A robot arm hangs under a level deck, and the deck hangs from an upright carriage plate. The deck is 25 mm thick, milled to 24 mm where the arm sits, and about 420 mm wide. On the outer side, two tall cheeks, 372 mm apart, hold the corner square. On the inner side, under the gantry beam, there is hardly any room, and I need a small stiffener there: two per carriage, 24 a year.

Datum is the inner corner, where the plate's face meets the deck's top. The deck runs 161 mm inward. The arm's inner pair of screws, 122 mm in, pulls down with 5.4 kN at the arm's peak torque. Two 6.6 mm through holes, 87 mm in, take M6 screws that hold the welded carriage on the mill. One is centred 2 mm beside the near face of its cheek's line, the other 10 mm.

A fixed sheet-metal lip passes overhead all along the travel: its lower edge is 45 mm above the deck, between 8 and 12 mm from the plate. Further in, the clear height is 67 mm.

Height is what's scarce. The fixed lip clears the deck by 45 mm close to the plate, exactly where a gusset wants to be tallest. I stop at 34 mm, which leaves 11 mm for the passing lip.

The deck alone could carry the load: 5,400 × 122 / (420 × 24² / 6) = 16 MPa. The gusset's job is to keep the corner from flexing, since any tilt there is multiplied at the torch. So it keeps its full 34 mm for the first 30 mm and then slopes to 10 mm at 70 mm, where there is less moment to take.

A length of 90 mm would be too much: one of the two gussets would cover 1.3 mm of a clamp hole, and the M6 screw couldn't pass. So both end at 70 mm, which leaves 17 mm to the screws' centres for heads and weld. From there on the deck alone is enough: 5,400 × (122 − 70) / (420 × 24² / 6) = 7 MPa.

It is a 12 mm S355 plate, cut by laser and welded to both faces. With one in line with each outer cheek, the force passes straight through the carriage plate.

CAD program (CadQuery, mm):

```python
"""Deck gusset."""

import cadquery as cq

SKIN = 12

points = [(0, 0), (0, 34), (-30, 34), (-70, 10), (-70, 0)]  # ends short of the deck's clamp screws

result = cq.Workplane("XY").polyline(points).close().extrude(SKIN)
```
